We need the base of a stage's metre-long lower module, 300 a year. Across from its centreline it carries two 12 mm rails at ±42.5 (970 long, M3 every 25) and between them five magnet plates 192 x 51 (M4, rows 42 apart, pitch 64), seated 12 mm below the rails; both sets are centred 17.5 mm short of mid-length. An 830 x 10 mm scale faces inward from one wall, its middle 17.7 above the rail seats. End stops take M6 at ±48.5, 512.5 and 485 from mid-length. End caps take M4 at ±61.5, 6 above the bed, and two covers, 135 wide together, take six M3 each at ±62. M3 slot nuts, 5.6 wide and 2 thick, slide along the sides, and one side takes four M4 earth screws. The bed has M6 holes from below on a 25 mm grid. Magnets and carriage pull together with 1.5 kN across a 0.6 mm gap, in dusty air.

A 0.6 mm gap means that the rail and magnet seats must agree closely over a metre, while the rest of the section can stay as drawn from a die. So this is a 6063-T6 extrusion, 1040 long and 133 wide, faced underneath; standing on that face, all its seats are cut in one set-up. A 1.4 mm high shoulder inside each rail gives it a straight edge to be screwed against. The scale gets a milled ledge that sets its height.

The nut slots come free with the profile: a 3.3 mm mouth through a 1.5 mm lip. For the bed there are sixteen blind M6, rows 100 apart at 125 pitch. They are drilled 13 mm deep, which leaves 6 mm under the 19 mm high rail seats. Fourteen counterbored M5 holes also allow fixing from above, and two 6 H7 holes 700 apart place the base on one round and one diamond pin in the bed. The earth threads are masked from the anodising so that they conduct.

The model, in CadQuery:

```python
"""X base."""

import math
import cadquery as cq

PITCH = {3: 0.5, 4: 0.7, 5: 0.8, 6: 1.0}
CLEARANCE = {3: 3.4, 4: 4.5, 5: 5.5, 6: 6.6}
COUNTERBORE = {3: 6.5, 4: 7.5, 5: 9, 6: 11}
RUN_OUT = 3  # pitches drilled under a blind thread
LEAD_IN = 0.3
COIL_HEIGHT = 28.4
AIR_GAP = 0.6
TRACK_HEIGHT = 9.7
MOTOR_STACK = COIL_HEIGHT + AIR_GAP + TRACK_HEIGHT
MOTOR_HOLE_PITCH = 64
SCALE_WIDTH = 10
SCALE_DROP = 9
SCALE_LEDGE = 1
RECESS_R = 3
SLOT_MOUTH, SLOT_LIP, SLOT_ROOM, SIDE_GROOVE = 3.3, 1.5, 6, 0.8
NUT_HOLES = 19
COVER_SIDE = 2.5

LENGTH, HALF, BASE_HALF, SEAM = 1040, 67.5, 66.5, 38
SLOT_Z, SLOT_DEPTH, GROOVE = 29, 4.6, (5.5, 10)
STRIP_ENDS, MID = (-520, 465), -17.5
CAP_SCREW = (61.5, 6)
FLOOR, WALL, WALL_TOP = 7, 58.5, 48
TRACK_WIDTH, TRACK, TRACKS = 51, 192, 5
RAIL_WIDTH, RAIL_V, RAIL_SEAT, RAIL_LENGTH, RAIL_PITCH = 12, 42.5, 19, 970, 25  # MGN12 rail
END_SCREW, BLOCK_SCREW_V, FOOT_SCREW, SCALE = 6, 48.5, 5, 830
DATUM = RAIL_V - RAIL_WIDTH / 2
FOOT_V = RAIL_V + (RAIL_WIDTH + COUNTERBORE[FOOT_SCREW]) / 2  # between rail and wall, where a driver reaches them from above while the covers are off
FOOT_SEAT = RAIL_SEAT - FOOT_SCREW - 1.5
SCALE_Z = FLOOR + MOTOR_STACK - SCALE_DROP

CAP_THREAD = 12.5
X_CLAMP = (15, 78)
X_FAR_CLAMP = (9, 82)
TAIL_BLOCK = 44
TAIL_OVERHANG = 14
RAIL_THREAD = 6.5
BLOCK_THREAD = 11.5
COVER_THREAD = 7.5
X_CLAMP_U = STRIP_ENDS[0] + X_CLAMP[0] / 2
TAIL_U = STRIP_ENDS[1] - X_FAR_CLAMP[0] + TAIL_BLOCK / 2
X_COVER_HOLES = (-440, -260, -80, 80, 260, 440)
X_COVER_SCREW_V = 62
BED_HOLE_PITCH, BED_HOLE_V, BED_HOLE_ROWS, BED_THREAD = 125, 50, 8, 10  # blind M6 from below on a 25 grid; between them holes for M5 from above
BED_DOWELS = 700  # two 6 H7, each between an M6 and an M5 hole
DOWEL_D = 6
EARTH_TAB = 395
PANEL_FOOT = 490
X_EARTH_Z = 21.5


def thread(size, depth):
    """Core diameter, thread diameter, thread depth and drilled depth of a blind thread, for cboreHole."""
    return size - PITCH[size], size, depth, depth + RUN_OUT * PITCH[size]


def base_section():
    """The extrusion's outline."""
    lip, rib, pad = HALF - COVER_SIDE, RAIL_SEAT + 1.4, TRACK_WIDTH / 2
    mouth, room = SLOT_MOUTH / 2, SLOT_ROOM / 2
    slot = [(BASE_HALF, -mouth), (BASE_HALF - SLOT_LIP, -mouth), (BASE_HALF - SLOT_LIP, -room), (BASE_HALF - SLOT_DEPTH, -room)]
    half = [
        (BASE_HALF, 0), (BASE_HALF, GROOVE[0]), (BASE_HALF - SIDE_GROOVE, GROOVE[0] + SIDE_GROOVE),
        (BASE_HALF - SIDE_GROOVE, GROOVE[1] - SIDE_GROOVE), (BASE_HALF, GROOVE[1]),
        *[(v, SLOT_Z + z) for v, z in slot], *[(v, SLOT_Z - z) for v, z in reversed(slot)],
        (BASE_HALF, SEAM), (lip, SEAM), (lip, WALL_TOP), (WALL, WALL_TOP),
        (WALL, RAIL_SEAT - 1), (WALL - 2, RAIL_SEAT - 1), (WALL - 2, RAIL_SEAT), (DATUM, RAIL_SEAT), (DATUM, rib),
        (DATUM - 2, rib), (DATUM - 2, FLOOR - 0.5), (pad, FLOOR - 0.5), (pad, FLOOR)]
    return half + [(-v, z) for v, z in reversed(half)]


ROUNDED = [(BASE_HALF, SEAM), (HALF - COVER_SIDE, WALL_TOP), (WALL, RAIL_SEAT - 1), (WALL - 2, RAIL_SEAT - 1), (DATUM - 2, RAIL_SEAT + 1.4)]

base = (
    cq.Workplane("YZ", origin=(-LENGTH / 2, 0, 0))
    .polyline(base_section()).close()
    .extrude(LENGTH)
    .edges("|X")
    .filter(lambda e: any(math.dist((abs(e.Center().y), e.Center().z), spot) < 1e-4 for spot in ROUNDED))
    .fillet(0.5)
)

# Ledge that places the scale
ledge_z = SCALE_Z - SCALE_WIDTH / 2
recess = (
    cq.Workplane("XY", origin=(MID, -WALL - SCALE_LEDGE, ledge_z))
    .box(SCALE + 2 * RECESS_R, WALL + SCALE_LEDGE, WALL_TOP - ledge_z, centered=(True, False, False))
    .edges("|Z").fillet(RECESS_R)
)
base = base.cut(recess)

# Rails, track and end blocks
base = (
    base.copyWorkplane(cq.Workplane("XY", origin=(MID, 0, RAIL_SEAT)))
    .rarray(RAIL_PITCH, 2 * RAIL_V, (RAIL_LENGTH - 10) // RAIL_PITCH + 1, 2)
    .cboreHole(*thread(3, RAIL_THREAD))
    .copyWorkplane(cq.Workplane("XY", origin=(MID, 0, FLOOR)))
    .rarray(MOTOR_HOLE_PITCH, TRACK_WIDTH - 9, TRACKS * (TRACK // MOTOR_HOLE_PITCH), 2)
    .hole(4)
    .copyWorkplane(cq.Workplane("XY", origin=(0, 0, RAIL_SEAT)))
    .pushPoints([(u, v) for u in (X_CLAMP_U, TAIL_U + TAIL_OVERHANG / 2) for v in (-BLOCK_SCREW_V, BLOCK_SCREW_V)])
    .cboreHole(*thread(END_SCREW, BLOCK_THREAD))
)

# End caps
base = (
    base.copyWorkplane(cq.Workplane("YZ", origin=(LENGTH / 2, 0, 0)))
    .pushPoints([(side * CAP_SCREW[0], CAP_SCREW[1]) for side in (-1, 1)])
    .cboreHole(*thread(4, CAP_THREAD))
    .copyWorkplane(cq.Workplane("ZY", origin=(-LENGTH / 2, 0, 0)))
    .pushPoints([(CAP_SCREW[1], side * CAP_SCREW[0]) for side in (-1, 1)])
    .cboreHole(*thread(4, CAP_THREAD))
)

# Foot screws and dowels
base = (
    base.copyWorkplane(cq.Workplane("XY", origin=(MID, 0, RAIL_SEAT)))
    .rarray(BED_HOLE_PITCH, 2 * FOOT_V, BED_HOLE_ROWS - 1, 2)
    .cboreHole(CLEARANCE[FOOT_SCREW], COUNTERBORE[FOOT_SCREW], RAIL_SEAT - FOOT_SEAT)
    .pushPoints([(-BED_DOWELS / 2, FOOT_V), (BED_DOWELS / 2, FOOT_V)])
    .hole(DOWEL_D)
    .edges("%CIRCLE")
    .filter(lambda e: abs(e.radius() - DOWEL_D / 2) < 1e-3 and abs(e.Center().y - FOOT_V) < 1e-3)
    .chamfer(LEAD_IN)
)

# The cabinet's earth wire and the upper base's lead, both through the tray, and the socket bracket's two screws
base = (
    base.copyWorkplane(cq.Workplane("XZ", origin=(0, BASE_HALF, 0)))
    .pushPoints([(middle + side * NUT_HOLES / 2, X_EARTH_Z) for middle in (EARTH_TAB, PANEL_FOOT) for side in (-1, 1)])
    .circle(4 / 2)
    .cutBlind(BASE_HALF - WALL)
)

# Covers from above, bed from below
base = (
    base.copyWorkplane(cq.Workplane("XY", origin=(0, 0, WALL_TOP)))
    .pushPoints([(u, v) for u in X_COVER_HOLES for v in (-X_COVER_SCREW_V, X_COVER_SCREW_V)])
    .cboreHole(*thread(3, COVER_THREAD))
    .copyWorkplane(cq.Workplane("YX", origin=(MID, 0, 0)))
    .rarray(2 * BED_HOLE_V, BED_HOLE_PITCH, 2, BED_HOLE_ROWS)
    .cboreHole(*thread(6, BED_THREAD))
)

result = base
```
